Inside a boat's pan-and-tilt camera this base carries the turning head, at 300 a year, in a dry but sun-heated housing of 123 mm inner diameter. From the pan axis and the plane of the housing's lower rim, which must stand 5.5 mm above the deck to squeeze an 8 mm foam gasket, it meets three 2.9 mm screws at a radius of 52 mm, evenly spaced with one dead ahead, a 15 x 24 x 5 mm bearing from 4 to 9 mm up, and a 15 mm geared stepper hung from below, 30 mm to starboard, with screws 10 mm fore and aft of its shaft. The pan gears run from 10 to 14 mm up. The head's disc, 63 mm across, turns from 16 to 19 mm up, under a wider shroud, and has a 1.4 mm wide stop lug that reaches 35 mm out; its travel must end at 355 degrees under 0.08 N m, and a 5 mm sensor has to stand under a magnet 26.5 mm aft of the axis.

Many small seats at different heights on one plate, at 300 a year, suit sintered PA12: it needs no mould. Only the bearing's seat wants more accuracy, so that is milled after printing to 24.1 mm, which leaves 0.05 mm all round for a two-part epoxy. Anaerobic retaining compound is made for metal joints and isn't advised on a thermoplastic.

The plate is 116 mm across and 3 mm thick. Three feet, 7 mm across, reach down 5.5 mm and stand on the deck, so they set the height and the screws pass through them.

A 30 mm boss holds the bearing, open below for the head's cables. Two posts, which end 7 mm above the plate's underside, give the stepper's screws thread length that the plate alone lacks.

The fixed stop stands ahead of the axis and is 1.4 mm wide at the top. Two such widths at about 33 mm radius block 5 degrees, which leaves 355. The push is 0.08 / 0.034 = 2.4 N, about 3 MPa at the stop's root. The sensor has its own boss aft, and three 14 mm holes pierce the plate to port.

The model, in build123d:

```python
"""Camera chassis."""

import math
from build123d import *

SHROUD_R = 33
BASE_SCREW_R = 52
CHASSIS_FOOT = 7, 5.5  # diameter and height; three feet stand on the deck and set the gasket's squeeze
CHASSIS_R, CHASSIS_T, PAN_BEARING = 58, 3, (15, 24, 5)  # 6802
PAN_SEAT_PLAY = 0.1  # for the epoxy
MODULE = 1
PAN_TEETH = (42, 18)
GEAR_Z = 10
PAN_CENTRES = MODULE * sum(PAN_TEETH) / 2
PLATTER_Z = 16
PLATTER_T = 3
STEPPER_HOLES = 20
STEPPER_SHAFT = 3
HOME_R = 26.5
HOME_D = 5
LOW = (Align.CENTER, Align.CENTER, Align.MIN)
HIGH = (Align.CENTER, Align.CENTER, Align.MAX)
CLEARANCE = {3: 3.4, 4: 4.5, 5: 5.5, 6: 6.6}
BASE_SCREWS = [(BASE_SCREW_R * math.cos(math.radians(a)), BASE_SCREW_R * math.sin(math.radians(a))) for a in (90, 210, 330)]
PAN_BEARING_Z = GEAR_Z - 1 - PAN_BEARING[2]
PILOT = {2.2: 1.8, 2.9: 2.3}  # holes for thread-forming screws
STOP_T = 1.4  # two of them leave 355 degrees


def stepper_holes(depth):
    """The shaft's hole and two pilots, at the open Locations."""
    Cylinder(STEPPER_SHAFT, 2 * depth, mode=Mode.SUBTRACT)
    with GridLocations(0, STEPPER_HOLES, 1, 2):
        Cylinder(PILOT[2.2] / 2, 2 * depth, mode=Mode.SUBTRACT)


_, seat, wide = PAN_BEARING
with BuildPart() as chassis:
    Cylinder(CHASSIS_R, CHASSIS_T, align=LOW)
    Cylinder(seat / 2 + 3, PAN_BEARING_Z + wide, align=LOW)
    with Locations((PAN_CENTRES, 0)):
        with GridLocations(0, STEPPER_HOLES, 1, 2):
            Cylinder(2.8, 7, align=LOW)
        stepper_holes(8)
    with Locations((0, SHROUD_R + 1.5)):
        Box(4, 5, PLATTER_Z - 1, align=LOW)
        Box(STOP_T, 5, PLATTER_Z + PLATTER_T - 0.6, align=LOW)
    with Locations((0, 0, PAN_BEARING_Z + wide)):
        CounterBoreHole(seat / 2 - 1.5, (seat + PAN_SEAT_PLAY) / 2, wide)
    with Locations((0, -HOME_R)):
        Cylinder(HOME_D / 2 + 2, GEAR_Z - 1, align=LOW)
        Hole(HOME_D / 2 + 0.1)
    with Locations(*BASE_SCREWS):
        Cylinder(CHASSIS_FOOT[0] / 2, CHASSIS_FOOT[1], align=HIGH)
        Hole(CLEARANCE[3] / 2)
    with PolarLocations(30, 3, 140, 120):
        Hole(7)

result = chassis.part
```
